- A shelf that closes the top of the clean-air plenum in an air shower's side cabinet.
- Datum: the cabinet's middle, at the shelf's underside; x toward the outer wall, y along it.
- Walls: inner faces at x = ±139 and y = ±749, corners R3. Their sheets scatter by up to 1 mm; sealant follows.
- Two seams, 2 mm thick, stand 14 mm in from the outer wall at y = ±265.
- At x = -139 the cabinet is open from y = -570 to 570. A panel's gasket presses there, 12 to 30 mm above the datum, on a packing strip that reaches from 4 to 40 mm.
- Through the shelf: 25 mm tubes at x 90, y ±460; an M12 cable gland at x -100, y -700.
- Air: 375 Pa from below.
- Bay above: 380 mm high or more.
- 600 a year, for 5 to 35 °C.

The shelf must be tight, yet go into a cabinet whose walls are never quite in place. So it has 1 mm of play at both ends and at the outer wall within the posts, which the sealant closes. Between the two seams a flange of its own, 520 mm long, reaches right to the outer wall. Notches 10 mm wide and 15 deep let the seams pass.

All flanges turn up, out of the plenum, and are 40 mm high. Toward the chamber that height backs the whole packing strip, and with it the gasket. The corners are left open, which clears the posts' inside radius.

375 Pa over the 277 mm width gives 0.000375 x 277² / 8 = 3.6 N·mm per mm, or 22 MPa in 1 mm sheet. Stainless 304 of that gauge is ample, and it welds to the walls. It is laser-cut and folded.

The tubes get holes of 25.3 mm, the gland one of 12.2.

CAD program (build123d, mm):

```python
"""Upper divider."""

from build123d import *

WIDTH = 1440
DEPTH = 1500
POST_W, MIDDLE_WALL_W = 280, 530
SKIN_R = 3
PAN_R = 2
CORNER_GAP = 0.2
T = 1
SEAM = 15
SIDE_X = WIDTH / 2
POST_X = SIDE_X - POST_W / 2
DIVIDER_H = 40
DIVIDER_PLAY = 1  # across and along, in each post; the sealant closes it
CONDUIT_D = 25
CABLE_X = 670
CABLE_Y = 460
REED_CABLE = (480, -700)
REED_GLAND = 12
UP = (Align.CENTER, Align.CENTER, Align.MIN)


def folded(points, t, r=None):
    """Section of a folded or spun sheet. The points run along one face, the metal lies to their left; r is the inside radius."""
    face = [Vector(p) for p in points]
    ways = [(b - a).normalized() for a, b in zip(face, face[1:])]
    lefts = [Vector(-w.Y, w.X) for w in ways]
    back = [p + (a + b) * (t / (1 + a.dot(b))) for p, a, b in zip(face, lefts[:1] + lefts, lefts + lefts[-1:])]
    with BuildSketch() as section:
        Polygon(*face, *back[::-1], align=None)
        for k in range(1, len(face) - 1):
            outer, inner = (face[k], back[k]) if ways[k - 1].cross(ways[k]).Z > 0 else (back[k], face[k])
            fillet(section.vertices().sort_by_distance(inner)[0], r or t)
            fillet(section.vertices().sort_by_distance(outer)[0], (r or t) + t)
    return section.sketch


def pan(length, width, depth, t, lips=(0, 0), closed=True, r=PAN_R, gap=CORNER_GAP):
    """A floor on z = 0 with four walls folded up, and lips folded in along x or along y. In a closed corner one wall laps the other's edge."""
    bend = r + t
    with BuildPart() as part:
        Box(length - 2 * bend, width - 2 * bend, t, align=UP)
        for turn, run, reach, lip, other_lip in ((0, length, width / 2, *lips), (90, width, length / 2, *lips[::-1])):
            lapped = run < 2 * reach
            with BuildPart(mode=Mode.PRIVATE) as wall:
                top = depth - bend if lip else depth
                extrude(Plane.YZ * folded([(reach - bend - t, 0), (reach, 0), (reach, top)], t, r), run / 2 - bend, both=True)
                if closed:
                    with Locations((0, reach - t / 2, bend)):
                        Box(run - (2 * (t + gap) if lapped else 0), t, (depth - bend if lapped and other_lip else top) - bend, align=UP)
                if lip:
                    extrude(Plane.YZ * folded([(reach, top - t), (reach, depth), (reach - lip, depth)], t, r), run / 2 - bend, both=True)
            with Locations(Rot(0, 0, turn), Rot(0, 0, turn + 180)):
                add(wall.part)
    return part.part


def divider(way):
    """A shelf that closes the plenum; its flanges point along way * z, into the bay. It has play in the posts, and a flange of its own on the middle wall."""
    half, notch = POST_W / 2 - T, SKIN_R + T + DIVIDER_PLAY
    with BuildPart() as part:
        with Locations((-DIVIDER_PLAY / 2, 0)):
            add(pan(2 * half - DIVIDER_PLAY, DEPTH - 2 * (T + DIVIDER_PLAY), DIVIDER_H, T, closed=False), rotation=(90 - 90 * way, 0, 0))
        with Locations((POST_W / 2, 0)):  # leaves notches for the side seams
            Box(2 * (SEAM + DIVIDER_PLAY), MIDDLE_WALL_W + 2 * notch, 2 * DIVIDER_H, mode=Mode.SUBTRACT)
        extrude(Plane.XZ * folded([(0, 0), (half, 0), (half, way * DIVIDER_H)][::way], T, PAN_R), MIDDLE_WALL_W / 2 - notch, both=True)
        with Locations((CABLE_X - POST_X, -CABLE_Y), (CABLE_X - POST_X, CABLE_Y)):
            Hole(CONDUIT_D / 2 + 0.15, T)
    return part.part


with BuildPart() as part:
    add(divider(1))
    with Locations((REED_CABLE[0] - POST_X, REED_CABLE[1])):
        Hole(REED_GLAND / 2 + 0.1, T)

result = part.part
```
